A robot lowers an arm and drives forward to press a wall button. The arm's servo needs a carrier on a frame post. The datum is the servo's shaft axis, which is level.

- Post: upright 15 mm slotted profile for M3 slot nuts, its centre line 19 mm to one side of the axis. The carrier lies on its face.
- Servo: body 40 x 20 mm, with its long side upright and its middle 10 mm below the axis. It passes through the carrier, and its ears rest on the front. Its fixed lead, a ribbon 3.6 x 1.2 mm, leaves the middle of the lower end 20 mm behind the ears' seat, so it must pass through too.
- Ear holes for M3: 14 mm above and 34 mm below the axis, 5 mm to either side.
- Pressing puts 20 N on the arm, level and directed away from the post, 26.5 mm in front of the ears' seat.
- The servo stalls at 1.5 N m.
- One a year.

Post and servo ears can share one plane, so a flat plate does the job. It is laser-cut from 3 mm 5052-H32, with no bends.

The window is 40.6 x 20.6 mm, 0.3 mm clear all round the servo. That leaves 2 mm of metal between window and ear holes, and 7 mm from those holes' centres to the plate's ends. A tongue runs up the post, so the two post screws stand 56 mm apart and resist the servo's torque. The lower one has a round hole. The upper one has a slot that lets its nut sit up to 9 mm either way.

The servo goes in with its lead on. Body and lead need 40 + 1.2 = 41.2 mm, for which the window alone is 0.6 mm too short. So its lower edge has a notch in the middle, 5 mm wide and 2 mm deep, which gives 42.6 mm there and leaves 1.3 mm of metal to the ear holes.

Pressing bends the plate with 20 x 26.5 = 530 N mm. The weakest section runs through two ear holes, where 14.6 mm of width is left, or 12.6 mm if the depth of the notch beside them is taken off too. The modulus is then 12.6 x 3² / 6 = 19 mm³, so the stress is 28 MPa, far below yield.

CAD program (FreeCAD, mm):

```python
"""Servo plate. In the servo's frame: x runs down, y away from the post."""

import FreeCAD as App
import Part
from FreeCAD import Vector

M3_CLEAR = 3.4
RAIL = 15
HALF = RAIL / 2
POST_X = 160
POST_Y = 98
SERVO_L = 40
SERVO_W = 20
SERVO_AXIS = 10
SERVO_HOLES = [(SERVO_AXIS + i * 24, j * 5) for i in (-1, 1) for j in (-1, 1)]
SERVO_PLATE_T = 3
LEAD_NOTCH = (2, 5)  # depth and width
PUSHER = (-141, POST_Y - HALF - SERVO_PLATE_T, 168)
PUSHER_SCREWS_Z = (140, 196)

post = -POST_X - PUSHER[0]
screws = [(PUSHER[2] - z, post) for z in PUSHER_SCREWS_Z]
down = Vector(0, 0, -SERVO_PLATE_T)

plan = [(-43, post - HALF), (41, post - HALF), (41, 14), (-21, 14), (-21, post + HALF), (-43, post + HALF)]
outline = Part.makePolygon([Vector(x, y, 0) for x, y in plan + plan[:1]])
plate = Part.Face(outline).extrude(down)
plate = plate.makeFillet(2, [e for e in plate.Edges if e.BoundBox.ZLength > SERVO_PLATE_T / 2])

length, width = SERVO_L + 0.6, SERVO_W + 0.6
window = Part.makeBox(length, width, SERVO_PLATE_T, Vector(SERVO_AXIS - length / 2, -width / 2, -SERVO_PLATE_T))
# the servo's fixed lead passes here
notch = Part.makeBox(
    2 * LEAD_NOTCH[0], LEAD_NOTCH[1], SERVO_PLATE_T,
    Vector(SERVO_AXIS + SERVO_L / 2 + 0.3 - LEAD_NOTCH[0], -LEAD_NOTCH[1] / 2, -SERVO_PLATE_T),
)
plate = plate.cut(window).cut(notch)

r = M3_CLEAR / 2
for x, y in SERVO_HOLES + [screws[0]]:
    plate = plate.cut(Part.makeCylinder(r, SERVO_PLATE_T, Vector(x, y, -SERVO_PLATE_T)))

x, y = screws[1]
x0, x1 = x - 18 / 2, x + 18 / 2
slot = Part.Wire([
    Part.LineSegment(Vector(x0, y - r, 0), Vector(x1, y - r, 0)).toShape(),
    Part.Arc(Vector(x1, y - r, 0), Vector(x1 + r, y, 0), Vector(x1, y + r, 0)).toShape(),
    Part.LineSegment(Vector(x1, y + r, 0), Vector(x0, y + r, 0)).toShape(),
    Part.Arc(Vector(x0, y + r, 0), Vector(x0 - r, y, 0), Vector(x0, y - r, 0)).toShape(),
])
plate = plate.cut(Part.Face(slot).extrude(down))

result = plate.removeSplitter()
Part.show(result)
```
